Four large doors close the working space of a 3D printer, and each needs an upright member on its hinge side. The opening is 1,380 mm high, with 4 mm of air wanted above, below and beside the door. Heights are from the member's middle. Three level rails, 40 mm square, butt against it at -666, 0 and 666 mm, each with an M8 thread in the centre of its end. Hinge leaves are screwed to the front with M5, 20 mm from the hinge-side edge: at ±495 mm on the narrow doors, and at 0 as well on the wide ones. A clear 3 mm pane covers the front. The heaviest door weighs 17 kg and is 962 mm wide, which pulls its top hinge with about 80 N. One part should suit all four doors, so 160 are needed a year.

Because only the wide doors have a middle hinge, I don't drill for hinges. A 40 x 40 slotted profile has its front slot 20 mm from the edge, where the hinge screws fall, and slot nuts hold 80 N with ease. One part then fits all four doors, and a hinge can be shifted to hang a door true.

The length is 1,372 mm, the opening less 4 mm at each end.

The rails are bolted through the stile from its hinge-side edge. There is only 4 mm of air beside it, so nothing may stand out. Each 9 mm hole has the slot's mouth opened to 13.5 mm, and the M8 head rests on the slot's floor, 12 mm deep, wholly below the edge.

It is 6063-T6, sawn, drilled in a jig and anodised. Its own ends need no threads.

The model, in CadQuery:

```python
"""Door hinge stile."""

import cadquery as cq

CELL = 40  # grid of the slotted profile: slot 8
SLOT = dict(mouth=8.2, lip=4.5, wide=20, floor=13.2, deep=12, core=8, corner=3)
BEAM = 2 * CELL
UNDERSIDE, GANTRY_TOP = 30, 1570
FLOOR, GANTRY = UNDERSIDE + BEAM, GANTRY_TOP - BEAM
DOOR_GAP = 4
PITCH = {8: 1.25}
CLEAR = {8: 9}


def t_slot(length):
    """A slot that opens toward +y from the profile's face."""
    s = SLOT
    half = [
        (s["mouth"] / 2, 1),
        (s["mouth"] / 2, -s["lip"]),
        (s["wide"] / 2, -s["lip"]),
        (s["wide"] / 2, (s["wide"] - s["floor"]) / 2 - s["deep"]),
        (s["floor"] / 2, -s["deep"]),
    ]
    points = [(-x, y) for x, y in half] + half[::-1]
    return (
        cq.Workplane("XY", origin=(0, CELL / 2, 0))
        .polyline(points)
        .close()
        .extrude(length / 2, both=True)
    )


length = GANTRY - FLOOR - 2 * DOOR_GAP
edge = (length - CELL) / 2
door_rails = (-edge, 0, edge)
bolt = 8
core = SLOT["core"]

bar = (
    cq.Workplane("XY")
    .box(CELL, CELL, length)
    .edges("|Z")
    .fillet(SLOT["corner"])
    .faces(">Z")
    .workplane(origin=(0, 0, 0))
    .hole(round(core - PITCH[core], 1))
    .faces(">Z")
    .workplane(origin=(0, 0, 0))
    .rarray(CELL - 10, CELL - 10, 2, 2)
    .rect(5.6, 5.6)
    .cutThruAll()
)
slot = t_slot(length)
for turn in (0, 90, 180, 270):
    bar = bar.cut(slot.rotate((0, 0, 0), (0, 0, 1), turn))

bolts = cq.Workplane("YZ", origin=(-CELL / 2, 0, 0)).pushPoints([(0, z) for z in door_rails])
through = bolts.circle(CLEAR[bolt] / 2).extrude(CELL)
bar = bar.cut(through)

heads = (
    cq.Workplane("YZ", origin=(-CELL / 2, 0, 0))
    .pushPoints([(0, z) for z in door_rails])
    .circle(13.5 / 2)
    .extrude(SLOT["lip"] + 0.5)
)
bar = bar.cut(heads)

result = bar
```
